- Keeps walls and ceilings off the rotors of a 25 g indoor quadcopter, while air passes freely down through it.
- Datum: centre of the craft's flat underside, z up; its feet reach 1.3 below that. Sizes in mm.
- Rotors: at (±22.5, ±22.5), 40.6 across, blade tops at z 26.3. Hubs 4.1 across, up to z 29.
- Sockets: eight, at (±22.5, ±47.2) and (±47.2, ±22.5); rims at z 14.7, 4.5 outside. Bores are 3.0 near the top and narrow slightly below.
- The sockets' spacing may differ from this part's by 0.2 over the 105 between opposite ones.
- Room: within 110 x 110, and below z 33.7.
- A 2 m fall loads it with about 50 N, from any side.
- It is pulled off by hand to change a propeller.
- Yearly need: 200,000.

Air wants an open roof and falls want one that bends, so this is a thin lattice in polypropylene, injection moulded in a straight pull. The bars are about 1 mm wide and 1.6 mm deep, with 3° of draft.

The lattice spans z 28.4 to 30. That is 2.1 mm above the blades and puts its top 1 mm above the hubs, which stand in open rings of 11.4 mm. Guard arcs of 25.5 mm radius run outside the tips and form the rim's corners.

Eight posts carry it. Their wings end on the socket rims as shoulders and spread into the rim at the top. Below, 2.6 mm pins reach 4 mm into the sockets. Four crush ribs, 3.1 mm across, grip each bore. They sit in pairs on the two flanks, so the pin can shift along the line to the centre when the spacings differ. The posts' feet are 3.15 mm across and cover the ribs: feet of 3.0 mm would leave the ribs 0.05 mm proud, an undercut to the straight pull. From there the posts widen to 3.4 mm under the roof, which gives them 0.5° of draft.

The price of so little plastic is a limp middle: a push of a few newtons bends it down onto the blades.

The model, in FreeCAD:

```python
"""Upper cage."""

import math

import FreeCAD as App
import Part
from FreeCAD import Vector

ROTOR = 22.5  # rotor axes from the centre, in x and in y
CAGE_H = 30.0
GUARD_R = 25.5  # centre line of the guard arcs and of the rim's corners
POST_AT = 47.2  # posts and sockets from the centre
TRAY_DRAFT = 0.6
BAR_DRAFT = 3
TOP_T = 1.6
TOP_BAR = 1.15
SPOKE_W = 0.9
RING_OUT, RING_IN = 13.8, 11.4
CROTCH_R = 0.25  # in the corners between bars
POST_D_TOP, POST_D_LOW = 3.4, 3.15  # the foot covers the crush ribs, which would otherwise be an undercut
WING_TOP, WING_LOW, WING_T, WING_T_LOW = 5.1, 4.0, 0.9, 0.7
WING_AT = 47.85
WING_BLEND, PIP_D, PIP_H = 0.9, 1.0, 0.4  # the wings run into the rim; an ejector pip under the middle of each side
PIN_D, PIN_L, SEAT_L = 2.6, 4.0, 2.9  # a seat bears over SEAT_L
PIN_ROOM = 0.4  # bore less pin, in diameter, for sockets spaced unlike the pins
PIN_RIB_D, PIN_GRIP = 0.8, 0.1  # crush ribs on each pin, and how much they are over the socket's bore
PIN_RIB_SPREAD = 60  # degrees between the two ribs of a flank
LEAD_IN = 0.3
SOCKET_H = 14.7
SOCKET_BORE = PIN_D + PIN_ROOM
TIER_DRAFT = 12
ORIGIN, UP = Vector(0, 0, 0), Vector(0, 0, 1)
TURNS = (0, 90, 180, 270)


def lean(height, angle):
    return height * math.tan(math.radians(angle))


def outline(corners, grow, z):
    """A counterclockwise outline grown outward, with round corners.

    Each corner comes with the centre of the arc to the next one, or None for a line.
    """
    sides = []
    for (a, centre), (b, _) in zip(corners, corners[1:] + corners[:1]):
        if centre is None:
            out = (b - a).cross(UP).normalize() * grow
            sides.append((a + out, b + out))
        else:
            bulge = 1 if (a - centre).cross(b - centre).z > 0 else -1
            radius = (a - centre).Length + bulge * grow
            sides.append(tuple(centre + (p - centre).normalize() * radius for p in (a, a + b - centre, b)))
    edges = []
    for i, side in enumerate(sides):
        corner, before = corners[i][0], sides[i - 1][-1]
        middle = corner + ((before - corner) + (side[0] - corner)).normalize() * grow
        edges.append(Part.Arc(before, middle, side[0]).toShape())
        edges.append((Part.Arc(*side) if len(side) == 3 else Part.LineSegment(*side)).toShape())
    wire = Part.Wire(edges)
    wire.translate(Vector(0, 0, z))
    return wire


def drafted(corners, low, top):
    """A solid as thick as the lattice, its outline grown by low at the bottom and by top at the top."""
    return Part.makeLoft([outline(corners, low, CAGE_H - TOP_T), outline(corners, top, CAGE_H)], True, True)


def lattice_openings(bar):
    """The openings between rim, guard arcs, centre bars, rings, spokes and star; bar is the width at the top."""
    draft = lean(TOP_T, BAR_DRAFT)
    low = CROTCH_R - draft
    gap = bar / 2 + CROTCH_R  # from a bar's centre line to the centres of the corner radii

    # around a rotor, seen from its axis
    spoke = SPOKE_W / 2 + CROTCH_R
    guard, flat = GUARD_R - gap, ROTOR - gap
    ring_x = math.sqrt((RING_OUT / 2 + CROTCH_R) ** 2 - spoke ** 2)
    guard_x = math.sqrt(guard ** 2 - spoke ** 2)
    flat_end = math.sqrt(guard ** 2 - flat ** 2)
    quarter = []
    for turn, flat_x, flat_y in ((0, False, False), (90, False, True), (180, True, True), (270, True, False)):
        corners = [(Vector(ring_x, spoke, 0), None)]
        if flat_x:
            corners += [(Vector(flat, spoke, 0), None), (Vector(flat, flat_end, 0), ORIGIN)]
        else:
            corners += [(Vector(guard_x, spoke, 0), ORIGIN)]
        if flat_y:
            corners += [(Vector(flat_end, flat, 0), None), (Vector(spoke, flat, 0), None)]
        else:
            corners += [(Vector(spoke, guard_x, 0), None)]
        corners += [(Vector(spoke, ring_x, 0), ORIGIN)]
        sector = drafted(corners, low, CROTCH_R).rotated(ORIGIN, UP, turn)
        quarter.append(sector.translated(Vector(ROTOR, ROTOR, 0)))
    quarter.append(Part.makeCone(RING_IN / 2 - draft, RING_IN / 2, TOP_T, Vector(ROTOR, ROTOR, CAGE_H - TOP_T)))

    # between the guard arcs
    arc = GUARD_R + gap
    side = ROTOR + GUARD_R - gap
    reach = math.sqrt(arc ** 2 - ROTOR ** 2)
    side_y = ROTOR - math.sqrt(arc ** 2 - (side - ROTOR) ** 2)
    between = drafted([
        (Vector(ROTOR + reach, 0, 0), Vector(ROTOR, -ROTOR, 0)),
        (Vector(side, -side_y, 0), None),
        (Vector(side, side_y, 0), Vector(ROTOR, ROTOR, 0)),
    ], low, CROTCH_R)
    tip = ROTOR - reach
    star = drafted([
        (Vector(tip, 0, 0), Vector(ROTOR, ROTOR, 0)),
        (Vector(0, tip, 0), Vector(-ROTOR, ROTOR, 0)),
        (Vector(-tip, 0, 0), Vector(-ROTOR, -ROTOR, 0)),
        (Vector(0, -tip, 0), Vector(ROTOR, -ROTOR, 0)),
    ], low, CROTCH_R)
    return [opening.rotated(ORIGIN, UP, turn) for turn in TURNS for opening in quarter + [between]] + [star]


def lattice():
    """A flat lattice, widest at its underside."""
    draft = lean(TOP_T, BAR_DRAFT)
    rim_r = GUARD_R + TOP_BAR / 2
    rotors = [(Vector(x * ROTOR, y * ROTOR, 0), None) for x, y in ((1, -1), (1, 1), (-1, 1), (-1, -1))]
    rim = drafted(rotors, rim_r, rim_r - draft)
    return rim.cut(lattice_openings(TOP_BAR - 2 * draft))


def pin_ribs():
    """Two crush ribs on each flank of a pin: they grip across y and let it give along x, the line on which the cage shrinks."""
    crest = (SOCKET_BORE + PIN_GRIP) / 2
    sections = []
    for z, r in ((SOCKET_H - PIN_L + 0.1, crest - 2 * LEAD_IN),
                 (SOCKET_H - SEAT_L, crest - lean(SEAT_L - LEAD_IN, TRAY_DRAFT)),
                 (SOCKET_H - LEAD_IN, crest),
                 (SOCKET_H, crest)):
        sections.append(Part.Wire(Part.makeCircle(PIN_RIB_D / 2, Vector(r - PIN_RIB_D / 2, 0, z))))
    crush = Part.makeLoft(sections, True, True)
    return [crush.rotated(ORIGIN, UP, flank + side * PIN_RIB_SPREAD / 2) for side in (-1, 1) for flank in (90, 270)]


def post():
    """A post with its pin and wings, looking outward along +y."""
    under = CAGE_H - TOP_T + 0.2

    # wings: their ends are the post's shoulder
    rim, foot = CAGE_H - TOP_T, WING_TOP / 2 + WING_BLEND
    start, end = Vector(WING_TOP / 2, 0, rim - WING_BLEND), Vector(foot, 0, rim)
    blend_r, half_chord = 1.2 * WING_BLEND, (end - start).Length / 2
    sagitta = blend_r - math.sqrt(blend_r ** 2 - half_chord ** 2)
    middle = (start + end) * 0.5 + Vector(-1, 0, 1).normalize() * sagitta
    left_start, left_middle, left_end = [Vector(-p.x, 0, p.z) for p in (start, middle, end)]
    edges = Part.makePolygon([
        left_start,
        Vector(-WING_LOW / 2, 0, SOCKET_H),
        Vector(WING_LOW / 2, 0, SOCKET_H),
        start,
    ]).Edges
    edges.append(Part.Arc(start, middle, end).toShape())
    edges += Part.makePolygon([
        end,
        Vector(foot - 0.1, 0, under),
        Vector(0.1 - foot, 0, under),
        left_end,
    ]).Edges
    edges.append(Part.Arc(left_end, left_middle, left_start).toShape())
    front = Part.Face(Part.Wire(edges))
    front.translate(Vector(0, -POST_D_TOP, 0))
    y = WING_AT - POST_AT
    section = Part.Face(Part.makePolygon([
        Vector(-WING_TOP, y - WING_T_LOW / 2, SOCKET_H),
        Vector(-WING_TOP, y + WING_T_LOW / 2, SOCKET_H),
        Vector(-WING_TOP, y + WING_T / 2, under),
        Vector(-WING_TOP, y - WING_T / 2, under),
        Vector(-WING_TOP, y - WING_T_LOW / 2, SOCKET_H),
    ]))
    wings = front.extrude(Vector(0, 2 * POST_D_TOP, 0)).common(section.extrude(Vector(2 * WING_TOP, 0, 0)))

    profile = [
        (0, SOCKET_H - PIN_L),
        (PIN_D / 2 - LEAD_IN, SOCKET_H - PIN_L),
        (PIN_D / 2 - lean(SEAT_L, TRAY_DRAFT), SOCKET_H - SEAT_L),
        (PIN_D / 2, SOCKET_H),
        (POST_D_LOW / 2, SOCKET_H),
        (POST_D_TOP / 2, under),
        (POST_D_TOP / 2 - lean(TOP_T, BAR_DRAFT), CAGE_H),
        (0, CAGE_H),
        (0, SOCKET_H - PIN_L),
    ]
    one = Part.Face(Part.makePolygon([Vector(x, 0, z) for x, z in profile])).revolve(ORIGIN, UP, 360)
    return one.fuse(wings).removeSplitter().translated(Vector(0, POST_AT, 0))


def make_upper_cage():
    one, ribs = post(), pin_ribs()
    pip = Part.makeCone(PIP_D / 2 - lean(PIP_H, TIER_DRAFT), PIP_D / 2, PIP_H,
                        Vector(ROTOR + GUARD_R, 0, CAGE_H - TOP_T - PIP_H))
    parts = []
    for turn in TURNS:
        for side in (-1, 1):
            parts.append(one.translated(Vector(side * ROTOR, 0, 0)).rotated(ORIGIN, UP, turn))
            angle = turn + side * math.degrees(math.atan2(ROTOR, POST_AT))
            for rib in ribs:
                parts.append(rib.translated(Vector(math.hypot(ROTOR, POST_AT), 0, 0)).rotated(ORIGIN, UP, angle))
        parts.append(pip.rotated(ORIGIN, UP, turn))
    return lattice().multiFuse(parts).removeSplitter()


result = make_upper_cage()
Part.show(result)
```
